Please design the housing for the 120 V motor on a drill's head. Datum: the motor's axis and the top face of the gear plate below.

- Four 4.8 mm tapping screws come up through the plate, 46 mm to each side and 30 mm fore and aft. Round two diagonal ones are seats 8.5 mm wide and 3.5 mm deep; one is a slot.
- The field is 87 mm across, from 42 to 92 mm high. Two 4.2 × 70 mm screws pass up through it, 38 mm either side of the axis.
- The armature's upper bearing sits in a rubber sleeve, 28.3 × 9 mm, from 148 mm.
- Brush holders 24 mm wide enter from left and right at 133 mm. An M3 screw from above holds each, 35 mm out from the axis and 8 mm off the middle: forward on the right, rearward on the left.
- A cap sits on top at 121 mm. Its four screws are at 39.5 and 21.5 mm, and it rests at 171.5 mm.
- A slide lies 47 mm behind the axis. The motor's cable, 8 mm thick, comes through it 19 mm to the right of the axis and 34 mm up.

Cooling air is drawn down past brushes and field. Motor torque is about 0.7 N m. 1,500 a year.

The housing touches live parts and gets warm, so it is injection moulded in flame-retardant PA6 with 30% glass. One moulding holds both the field and the upper bearing, which keeps the armature central in the field.

Two spigots, 8.46 mm across and 2.5 mm high, centre it on the plate; the slotted seat takes up moulding scatter between them. Six ribs, 1.8 mm thick at their lower ends, grip the field with a light press and end in a shoulder above it. The two long screws pull it up into posts under the deck.

On the deck at 121 mm stands a tower for the bearing. Its bore is about 28 mm, so it squeezes the rubber sleeve. Openings in the deck let the air down. Four posts rise to carry the cap.

The skin is 3 mm. The wide foot covers the plate's screws, then the walls draw in to 99 mm. Most of the shape leaves the mould along the axis; two slides form the brush ways.

The model, in CadQuery:

```python
"""Motor casing; the gear plate's top face, the brief's datum, lies at z = 276."""

import math

import cadquery as cq

SIDES = (-1, 1)
PLAY, NIP = 0.04, 0.03  # running fits, off the shaft; press fits, off the bore


def polar(radius, angle):
    return radius * math.cos(math.radians(angle)), radius * math.sin(math.radians(angle))


CABLE_X = 19
CABLE_Z = 310
PLATE_TOP = 276
FLANGE, BARREL = (56, 37, 47, 52, 12), (49.5, 27, 39, 39, 13)
CASE_SCREWS = [(s * 46, t * 30) for s in SIDES for t in SIDES]
FLARE = (287, 305)
DECK = 397
SKIN = 3
BRUSH_Z, TUNNEL, TOWER_TOP, CAP_WALL = 409, 30, 436, 2.5
CAP_SCREWS, CAP_SEAT, CAP_FOOT = [(s * 39.5, t * 21.5) for s in SIDES for t in SIDES], 450, 431
FIELD_D, FIELD_Z, FIELD_X, FIELD_RIBS = 87, (318, 368), 38, ((0, 0), (38, 70), (-38, -70))  # ribs grip the field and give it a shoulder: where round it, and which way they run
SPIGOTS, SPIGOT_D, SPIGOT_H = CASE_SCREWS[::3], 8.5, 2.5  # they centre the casing on the gear plate
ARMATURE_SEATS = (263, 424)  # where its 6001 and 629 bearings begin
BRUSH_LEAD = 29
HOLDER_SCREWS, HOLDER_SEAT = [(s * 35, s * 8) for s in (1, -1)], 426


def filleted(wire, radius):
    """The closed outline with all its corners rounded."""
    face = cq.Face.makeFromWires(wire)
    return face.fillet2D(radius, face.Vertices()).outerWire()


def disc(d, at):
    return cq.Wire.makeCircle(d / 2, cq.Vector(at[0], at[1], 0), cq.Vector(0, 0, 1))


def oblong(width, height, radius=0, at=(0, 0)):
    corners = [
        cq.Vector(at[0] + s * width / 2, at[1] + t * height / 2, 0)
        for s, t in ((-1, -1), (1, -1), (1, 1), (-1, 1))
    ]
    wire = cq.Wire.makePolygon(corners, close=True)
    return filleted(wire, radius) if radius else wire


def prism(outline, start, end, taper, plane="XY"):
    """The outline on the plane, drawn along its normal from start to end; it narrows by taper, or widens if that is negative."""
    tip = outline.offset2D(-abs(end - start) * math.tan(math.radians(taper)), "intersection")[0]
    place = cq.Plane.named(plane).location
    sections = [
        wire.moved(place * cq.Location(cq.Vector(0, 0, z)))
        for wire, z in ((outline, start), (tip, end))
    ]
    return cq.Workplane(obj=cq.Solid.makeLoft(sections, True))


def turned(outside):
    """The solid inside an outline (radius, z)."""
    low, high = outside[0][1], outside[-1][1]
    return (
        cq.Workplane("XZ")
        .polyline([*outside, (0, high), (0, low)])
        .close()
        .revolve(360, (0, 0, 0), (0, 1, 0))
    )


def barrel(size, less=0):
    half, flat, rear, front, radius = size
    wire = (
        cq.Workplane("XY")
        .moveTo(-half, -flat)
        .threePointArc((0, -rear), (half, -flat))
        .lineTo(half, flat)
        .threePointArc((0, front), (-half, flat))
        .close()
        .val()
    )
    wire = filleted(wire, radius)
    return wire.offset2D(-less)[0] if less else wire


def arch(width, middle, foot):
    """An opening that is round about z = middle and stands on z = foot, with draft."""
    x, z = polar(width / 2, 1)
    base = x + (middle + z - foot) * math.tan(math.radians(1))
    return (
        cq.Workplane("XY")
        .moveTo(x, middle + z)
        .threePointArc((0, middle + width / 2), (-x, middle + z))
        .lineTo(-base, foot)
        .lineTo(base, foot)
        .close()
        .val()
    )


def casing_body(less=0):
    """The outside of the motor casing up to its deck, or the room inside."""
    sections = [
        (PLATE_TOP, barrel(FLANGE, less + 0.45)),
        (FLARE[0] - less / 3, barrel(FLANGE, less + 0.6)),
        (FLARE[1] - less / 3, barrel(BARREL, less)),
        (DECK - less, barrel(BARREL, less + 0.9)),
    ]
    wires = [wire.moved(cq.Location(cq.Vector(0, 0, z))) for z, wire in sections]
    return cq.Workplane(obj=cq.Solid.makeLoft(wires, True))


CASING_SIDE = BARREL[0] - 0.9
DECK_VENTS = [(s * 22, t * 25) for s in SIDES for t in SIDES]


def casing_room():
    # commutator, and the sleeve of the 629 bearing
    return casing_body(SKIN).union(
        turned([(20.3, DECK - 4), (20, ARMATURE_SEATS[1] - 3), (14.06, ARMATURE_SEATS[1] - 3), (13.94, ARMATURE_SEATS[1] + 9)])
    )


def brush_way(side):
    return prism(arch(TUNNEL - 2 * SKIN, BRUSH_Z, DECK), side * (CASING_SIDE + 0.5), side * 15, 0.5, "YZ")


def field_seat():
    low, high, r = *FIELD_Z, (FIELD_D - NIP) / 2
    rib = prism(oblong(12, 1.8, at=(3, 0)), low, DECK - 1, -0.5)
    ribs = cq.Workplane("XY")
    for half in (0, 180):
        for at, run in FIELD_RIBS:
            x, y = polar(r, at)
            ribs = ribs.add(
                rib.rotate((0, 0, 0), (0, 0, 1), run)
                .translate((x, y, 0))
                .rotate((0, 0, 0), (0, 0, 1), half)
            )
    return (
        ribs.combine()
        .intersect(casing_body(1))
        .cut(turned([(r + 1.2, low - 1), (r, low + 4), (r, high)]))
    )


casing = casing_body().union(
    turned([(23.3, DECK - 1), (23, ARMATURE_SEATS[1]), (17, ARMATURE_SEATS[1]), (16.8, TOWER_TOP)])
)
for s in SIDES:
    casing = casing.union(prism(arch(TUNNEL, BRUSH_Z, DECK - 2), s * 15, s * CASING_SIDE, 0.5, "YZ"))
for p in CAP_SCREWS:
    casing = casing.union(prism(disc(9.8, p), DECK - 1, CAP_SEAT - CAP_WALL, 0.7))
for p in HOLDER_SCREWS:
    casing = casing.union(prism(disc(7, p), BRUSH_Z + 6, HOLDER_SEAT, 0.7))
casing = casing.cut(casing_room())

for s in SIDES:
    casing = casing.union(prism(disc(8.5, (s * FIELD_X, 0)), DECK - 1, FIELD_Z[1], 0.7))
for p in CASE_SCREWS:
    casing = casing.union(prism(disc(9.6, p), FLARE[1], PLATE_TOP, 0.5).intersect(casing_body(1)))
for x, y in CASE_SCREWS:  # ties to the wall
    tie = prism(oblong(10, 2.6, at=(x + math.copysign(6, x), y)), FLARE[1], PLATE_TOP, 0.5)
    casing = casing.union(tie.intersect(casing_body(1)))
casing = casing.union(field_seat())
casing = casing.union(
    cq.Workplane("XY", origin=(0, 0, PLATE_TOP))
    .pushPoints(SPIGOTS)
    .circle((SPIGOT_D - PLAY) / 2)
    .extrude(-SPIGOT_H)
)

for s in SIDES:
    casing = casing.cut(brush_way(s))
for p in HOLDER_SCREWS:
    casing = casing.cut(prism(disc(3.5, p), HOLDER_SEAT, BRUSH_Z + 6, 0.5))
for s in SIDES:
    casing = casing.cut(prism(disc(6, (s * BRUSH_LEAD, 0)), DECK - SKIN, DECK + 1, 2))
for p in DECK_VENTS:
    casing = casing.cut(prism(oblong(16, 9, 3, p), DECK + 1, DECK - 4, 2))
for p in CAP_SCREWS:
    casing = casing.cut(prism(disc(3.6, p), CAP_SEAT, CAP_FOOT, 0.5))
    casing = casing.cut(prism(disc(5.4, p), DECK - SKIN, CAP_FOOT, 0.7))
for s in SIDES:  # lead air over the commutator
    casing = casing.cut(prism(oblong(15, 13, 3, (0, s * 24)), ARMATURE_SEATS[1] + 1, DECK - 4, 1))
for s in SIDES:
    casing = casing.cut(prism(disc(3.7, (s * FIELD_X, 0)), FIELD_Z[1], DECK - SKIN, 0.5))
for p in CASE_SCREWS:
    casing = casing.cut(prism(disc(4.15, p), PLATE_TOP - SPIGOT_H, FLARE[0] + 9, 0.5))
for s in SIDES:  # label fields
    casing = casing.cut(prism(oblong(26, 74, 2, (0, 349)), s * 51, s * (CASING_SIDE - 0.4), 5, "YZ"))

# cable hole, with the point of the drill
casing = casing.cut(
    cq.Workplane("XY", origin=(CABLE_X, -41, CABLE_Z))
    .polyline([(0, -1), (5, -1), (5, 9), (0, 9 + 5 / math.tan(math.radians(59)))])
    .close()
    .revolve(360, (0, 0, 0), (0, 1, 0))
)

result = casing
```
